Inside a dredging robot's pressure vessel, a frame holds the control electronics and must come out with the lid as one unit. The vessel's bore is 150 mm, and there are 298 mm between the lid's inner face and the base. The lid has two M5 threads, 70 mm apart, on a line 20 mm off its middle. The frame carries a 110 × 130 mm driver board on M3 standoffs at 100 × 120 mm, a controller of 88 × 100 × 48 mm, a tilt sensor of 44 × 36 × 18 mm and a leak probe of 30 × 20 × 10 mm. These three fix with M4 screws at 100, 56 and 42 mm. The probe has to sit near the bottom. Leads run between board and controller. The load is under 1 kg, in dry air. Twenty a year.

One sheet down the middle of the vessel gives two faces to mount on, so the board goes on one and the controller and sensors on the other. It is 2 mm galvanised steel, laser-cut with a single fold, and needs no paint.

The sheet is 130 mm wide and 292 mm long, which leaves 6 mm above the base. The top folds over into a 32 mm flange with two 5.5 mm holes for the lid's screws. The flange's corners lie 72.4 mm from the vessel's axis, 2.6 mm inside the bore.

Nobody can reach behind the sheet once one side is full, so it takes pressed-in fixings: four 4.2 mm holes for standoffs and six 5.4 mm holes for M4 clinch nuts. The probe's pair is 20 mm from the lower end. Two slots, 90 × 16 mm, above and below the board, pass the leads from face to face.

The part in build123d (millimetres):

```python
"""Chassis. Hangs from the vessel's lid: the board on -y, the PLC and the sensors on +y."""

import math
from build123d import *

CLEAR = {3: 3.4, 4: 4.5, 5: 5.5, 6: 6.6, 8: 9, 10: 11, 12: 13.5, 16: 17.5}
CLINCH = {4: (5.4, 7.9, 2), 6: (8.7, 11, 4)}  # self-clinching nuts: hole, body and its height
CHASSIS = (130, 292)
CHASSIS_T = 2
CHASSIS_SCREWS = [(-35, 20), (35, 20)]
BOARD_HOLES = (100, 120)
BOARD_DOWN = 165
PLC = (88, 100, 48)
PLC_DOWN = 120
TILT_DOWN = 228
PROBE_DOWN = 272
SIDES = (1, -1)  # left, right
DOWN = (Align.CENTER, Align.CENTER, Align.MAX)


def grid(width, height):
    return [(a * width / 2, b * height / 2) for a in SIDES for b in SIDES]


def bend(before, corner, after, r):
    """Start, middle and end of the arc that rounds a corner."""
    a, b = (before - corner).normalized(), (after - corner).normalized()
    half = math.radians(a.get_angle(b)) / 2
    return corner + a * r / math.tan(half), corner + (a + b).normalized() * (r / math.sin(half) - r), corner + b * r / math.tan(half)


def folded(plane, path, t, r, ends):
    """Sheet that lies left of path on plane, bent at inner radius r. ends: from and to along the plane's normal, once or for each point."""
    spots = [plane.from_local_coords(p) for p in path]
    ends = ends if isinstance(ends, list) else [ends] * len(path)
    normal, solids, start = plane.z_dir, [], spots[0]
    for k in range(1, len(spots)):
        left, stop = normal.cross(spots[k] - spots[k - 1]).normalized() * t, spots[k]
        if k < len(spots) - 1:
            next_left = normal.cross(spots[k + 1] - spots[k]).normalized() * t
            stop, middle, leave = bend(*spots[k - 1:k + 2], r + t * (left.dot(spots[k + 1] - spots[k]) > 0))
            inside = [stop + left, middle + (left + next_left).normalized() * t, leave + next_left]
            rim = [Edge.make_three_point_arc(stop, middle, leave), Edge.make_line(leave, inside[2]), Edge.make_three_point_arc(*inside), Edge.make_line(inside[0], stop)]
            solids.append(Solid.extrude(Face(Wire(rim)).translate(normal * ends[k][0]), normal * (ends[k][1] - ends[k][0])))
        flat = [start + normal * ends[k - 1][0], stop + normal * ends[k][0], stop + normal * ends[k][1], start + normal * ends[k - 1][1]]
        solids.append(Solid.extrude(Face(Wire.make_polygon(flat)), left))
        start = leave if k < len(spots) - 1 else stop
    return solids[0].fuse(*solids[1:], tol=1e-5).clean()


def drill(d, depth):
    Cylinder(d / 2, depth, align=DOWN, mode=Mode.SUBTRACT)


MODULES = [(PLC, PLC_DOWN), ((44, 36, 18), TILT_DOWN), ((30, 20, 10), PROBE_DOWN)]

with BuildPart() as chassis:
    add(folded(Plane.YZ, [(32, 0), (0, 0), (0, -CHASSIS[1])], CHASSIS_T, 3, (-CHASSIS[0] / 2, CHASSIS[0] / 2)))
    with Locations(*CHASSIS_SCREWS):
        drill(CLEAR[5], CHASSIS_T)
    with BuildSketch(Plane.XZ):
        with Locations(*((x, z - BOARD_DOWN) for x, z in grid(*BOARD_HOLES))):
            Circle(2.1)
        with Locations(*((s * (size[0] / 2 + 6), -down) for size, down in MODULES for s in SIDES)):
            Circle(CLINCH[4][0] / 2)
        with Locations((0, -40), (0, -255)):
            SlotOverall(90, 16)
    extrude(amount=-CHASSIS_T, mode=Mode.SUBTRACT)

result = chassis.part
```
